This is the underside of a drone's detachable right wing, bonded to carbon spar caps, ribs and webs. Sixty are needed a year.

Datum: x forward, y left, z up.
- It runs from y -385 to y -1168. The leading edge is straight at x 78; a wooden nose strip ends at x 73 and will be rebated to suit your thickness.
- The trailing edge goes from x -122 to x -65. The surface is part of a cone, at most 8 mm below z 200 at the root and 6 at the tip.
- Ribs start at y -385 (6 mm thick), -530, -680 (also 6 mm), -824, -918, -985 and -1157. Webs stand at x 33, and from y -530 outward at x -17.
- Aileron: y -838 to -1166, hinge at x -35, z 205.4, ±20°. Its round nose has a radius of 10 mm inboard and 7 outboard. Its horn, 2 mm thick, reaches 24 mm below the hinge at y -967.
- A servo arm, 2 mm thick and 20 mm long, hangs from x 13, y -967, z 205.4 through the skin and swings ±20°.

Air load: up to 1,350 Pa. It stands in full sun.

In the sun a plastic skin would grow far more than the carbon it is glued to, and buckle. Birch plywood moves little. The surface is a cone, so a flat 1 mm sheet can be laser-cut and bent hot over a form.

The largest unsupported field lies at the root, behind the front web, about 139 mm between ribs. If this skin took all the pressure, bending would be about 0.05 x 0.00135 x 139² x 6 = 8 MPa, which 1 mm birch plywood carries.

At the aileron the skin stops at x -28, 7 mm ahead of the hinge. That leaves the swinging nose at least 1 mm, and the horn about 2 mm. The cut-out starts 1.5 mm inboard of the aileron.

The servo arm passes through a slot of 22 x 5 mm, set along x. This leaves 1.5 mm on each side of the arm and nearly 4 mm at each end of its swing. Paint keeps the wet out.

CAD program (CadQuery, mm):

```python
"""Right lower skin."""

import math
import cadquery as cq

BOND = 0.18  # here the gap between the boom's side and the wing's root
POD_TOP = 268
SPAN, WING_Z, LEADING_X = 2430, 200, 78
ROOT_CHORD, ROOT_LOWER, TIP_CHORD = 200, 8, 140
WING_WALL = 1
NOSE_STRIP = 5
TRAILING_SEAM = 0.08
AEROFOIL = [(0, 0), (0.004, 0.22), (0.015, 0.42), (0.04, 0.65), (0.08, 0.85), (0.14, 0.98), (0.22, 0.99),
            (0.33, 0.88), (0.45, 0.725), (0.58, 0.555), (0.72, 0.37), (0.86, 0.185), (1, 0)]
PANEL_END_Y = 1168  # joint of skins and tip
AILERON_X = -35
AILERON_Y0 = 838
AILERON_LOWER_LIP = 7  # ahead of the hinge: the lower skin ends clear of the aileron's swinging nose and horn
AILERON_SERVO_Y = 966
BOOM_Y = 365
BOOM_WIDTH = 40
PANEL_ROOT_Y = BOOM_Y + BOOM_WIDTH / 2 + BOND
LINK = 48
ARM_THICK = 2
ARM_SLOT = (22, 5)


def crossing(edge, x):
    """The share of an edge's length at which it passes x on its way back."""
    low, high = 0.0, 1.0
    for _ in range(22):
        middle = (low + high) / 2
        low, high = (middle, high) if edge.positionAt(middle).x >= x else (low, middle)
    return low


def wing_sizes(y):
    """Chord and lower depth of the outer wing at y; inside its skins it is a cone, on which a flat sheet lies."""
    chord = ROOT_CHORD + (TIP_CHORD - ROOT_CHORD) * (y - PANEL_ROOT_Y) / (SPAN / 2 - PANEL_ROOT_Y)
    return chord, WING_WALL + (ROOT_LOWER - WING_WALL) * (chord - WING_WALL) / (ROOT_CHORD - WING_WALL)


def wing_arcs(y):
    """The aerofoil's lower line at y, from the leading edge back, outside and inside the skin."""
    chord, lower = wing_sizes(y)
    steps = [math.sqrt(x) for x, _ in AEROFOIL]
    points = [
        cq.Vector(
            LEADING_X - WING_WALL - x * (chord - WING_WALL),
            y,
            WING_Z - ((lower - WING_WALL) * depth + TRAILING_SEAM / 2 * x),
        )
        for x, depth in AEROFOIL
    ]
    inner = cq.Edge.makeSpline(points, parameters=steps)
    normals = [inner.tangentAt(step, mode="parameter").cross(cq.Vector(0, 1, 0)) for step in steps]
    normals[0] = cq.Vector(1, 0, 0)
    outer = cq.Edge.makeSpline([p + n * WING_WALL for p, n in zip(points, normals)], parameters=steps)
    return outer, inner


def wing_section(outer, inner):
    """The skin's two lines, joined to a loop by straight lines."""
    return cq.Wire.assembleEdges([
        outer,
        cq.Edge.makeLine(outer.endPoint(), inner.endPoint()),
        inner,
        cq.Edge.makeLine(inner.startPoint(), outer.startPoint()),
    ])


def wing_skin(y0, y1):
    """The lower skin between two stations, from the leading edge's rebate back."""
    arcs = [wing_arcs(y) for y in (y0, y1)]
    skin = cq.Solid.makeLoft([wing_section(*pair) for pair in arcs], True)
    lines = [inner for _, inner in arcs]
    shares = [crossing(line, LEADING_X - NOSE_STRIP - WING_WALL * 0.6) for line in lines]
    foot, far = [line.positionAt(share) for line, share in zip(lines, shares)]
    heading = lines[0].tangentAt(shares[0])
    along = far - foot
    rebate = cq.Plane(origin=foot, xDir=along, normal=heading - heading.projectToLine(along))
    behind = cq.Workplane(rebate).rect(2000, 2000).extrude(500)
    return cq.Workplane(obj=skin).intersect(behind)


ARM_PLACE = (AILERON_X + LINK, AILERON_SERVO_Y + ARM_THICK / 2)

# In plan: the aileron's bay, and the arm's slot
bay_x0, bay_x1 = -150, AILERON_X + AILERON_LOWER_LIP
bay_y0, bay_y1 = AILERON_Y0 - 1.5, PANEL_END_Y + 20
aileron_bay = (
    cq.Workplane("XY")
    .center((bay_x0 + bay_x1) / 2, (bay_y0 + bay_y1) / 2)
    .rect(bay_x1 - bay_x0, bay_y1 - bay_y0)
    .extrude(POD_TOP)
    .edges("|Z")
    .fillet(2)
)
arm_slot = cq.Workplane("XY").center(*ARM_PLACE).slot2D(*ARM_SLOT).extrude(POD_TOP)

left = wing_skin(PANEL_ROOT_Y, PANEL_END_Y).cut(aileron_bay).cut(arm_slot)

result = left.mirror("XZ")
```
